- Keeps a pool cleaner's supply cable from kinking where it leaves the deck.
- Cable: 9 mm diameter, leaning 10° rearward from the vertical. A separate clamp below takes the pull, so this part need not grip. The cable must slide through it when the top is lifted.
- Deck (datum: its flat upper seat): a 20 mm round hole, 5.4 mm thick, with a flat 33 mm across.
- It is held by hand force and can be lifted out again, since a 19 mm plug has to pass the hole in service.
- The plug is moulded onto the cable after this part is threaded on.
- It may stand up to 110 mm above the deck.
- Constant flexing in any direction, sun, chlorine. One per machine, 20,000 a year.

A cable kinks where stiffness changes suddenly, so the guard has to soften toward its tip. It is moulded in TPU as a thin core with a spiral rib: seven open turns at 7.2 mm pitch. The core's radius falls from 8 to about 6.3 mm over that length, which takes its wall from 3.3 to about 1.6 mm. The turns keep it round while it bends. An eighth sinks into the core, so the rib has no blunt end.

The bore is 9.4 mm right through, so the cable slides.

The core runs on to the tip at its 6.3 mm radius, and about the last 8 mm are bare, so the guard is softest where the cable leaves it. A collar of nearly 9 mm radius would finish the tip more stoutly, but its wall of about 4 mm would be some five times as stiff in bending as the bare core, and the cable could kink there. The bore's mouth is rounded by 1 mm, since the cable bends over it and a square edge would chafe it.

The foot is tilted 10° to the core and so sits flat on the deck. A groove of 9.9 mm radius fills the hole, and a lip of 10.7 mm radius snaps under it. A 32 mm flange covers the hole, with a tab for lifting it.

The tool parts along the axis, which frees the spiral, and a core pin draws out at the tip. The guard stands about 88 mm high.

The part in CadQuery (millimetres):

```python
"""Strain relief. The spiral guard keeps the cable from kinking, and slides along it when the top is lifted; the clamp under it takes the pull. Z runs along the cable; its foot leans with the deck."""

import math
import cadquery as cq

CABLE_COLLAR_Z = 207.6
CABLE_AT, CABLE_D, CABLE_LEAN = (-64, 55, 213), 9, 10
SPIRAL = (7, 7.2, 24)  # the strain relief's turns, their pitch and their start
TIP_Z = SPIRAL[2] + SPIRAL[0] * SPIRAL[1] + 14


def contour(points):
    """The closed outline in the XZ plane through corners (x, z[, radius])."""
    corners = []
    for k, p in enumerate(points):
        here = cq.Vector(p[0], 0, p[1])
        if len(p) == 2:
            corners.append([here])
            continue
        before, after = points[k - 1], points[(k + 1) % len(points)]
        u = (cq.Vector(before[0], 0, before[1]) - here).normalized()
        v = (cq.Vector(after[0], 0, after[1]) - here).normalized()
        half = u.getAngle(v) / 2
        reach = p[2] / math.tan(half)
        middle = here + (u + v).normalized() * (p[2] / math.sin(half) - p[2])
        corners.append([here + u * reach, middle, here + v * reach])
    edges = []
    for this, following in zip(corners, [*corners[1:], corners[0]]):
        if len(this) > 1:
            edges.append(cq.Edge.makeThreePointArc(*this))
        edges.append(cq.Edge.makeLine(this[-1], following[0]))
    return cq.Wire.assembleEdges(edges)


def turned(profile):
    """A profile of (radius, z[, corner radius]) revolved about Z."""
    return cq.Workplane("XZ").add(contour(profile)).toPending().revolve(360, (0, 0, 0), (0, 1, 0))


def relief_bore():
    """The cable's way; its shoulder trims the tip and rounds the mouth."""
    r = CABLE_D / 2 + 0.2
    return turned([(0, -15), (r, -15), (r, TIP_Z, 1), (r + 3, TIP_Z), (r + 3, TIP_Z + 2), (0, TIP_Z + 2)])


(turns, pitch, first), under = SPIRAL, CABLE_COLLAR_Z - CABLE_AT[2]
core, taper = 8, 0.25
thread = contour([(core - 1, -2.8), (core + 2.4, -1.5, 1.2), (core + 2.4, 1.5, 1.2), (core - 1, 2.8)])
# the last turn sinks into the core
spiral = [
    thread.moved(
        cq.Location((0, 0, 0), (0, 0, 1), 30 * k + 15)
        * cq.Location((-taper * (k / 12 + max(k - 12 * turns, 0)), 0, first + pitch * k / 12))
    )
    for k in range(-12, 12 * turns + 13)
]
coils = [cq.Solid.makeLoft(spiral[12 * k:12 * k + 13]) for k in range(turns + 2)]

foot = (
    turned([
        (0, under - 4.5), (9.2, under - 4.5), (10.7, under - 1.2), (10.7, under - 0.1), (9.9, under), (9.9, 0),
        (16, 0), (16, 2.6, 1), (12, 3), (11.6, 8), (0, 8),
    ])
    # the tab that lifts its flange
    .union(cq.Workplane("XY", origin=(0, -15.25, 0.3)).box(5, 4.5, 3.3, centered=(True, True, False)))
    .rotate((0, 0, 0), (1, 0, 0), CABLE_LEAN)
)

relief = (
    turned([
        (0, 3), (10.5, 3), (10.5, first - 1), (core, first + 1),
        (core - taper * turns, TIP_Z - 12), (core - taper * turns, TIP_Z + 1), (0, TIP_Z + 1),
    ])
    .union(cq.Workplane("XY").newObject(coils))
    .union(cq.Workplane("XY", origin=(0, 0, 9)).polygon(6, 2 * 12.2).extrude(11))
    .union(foot)
    .cut(relief_bore())
)

result = relief
```
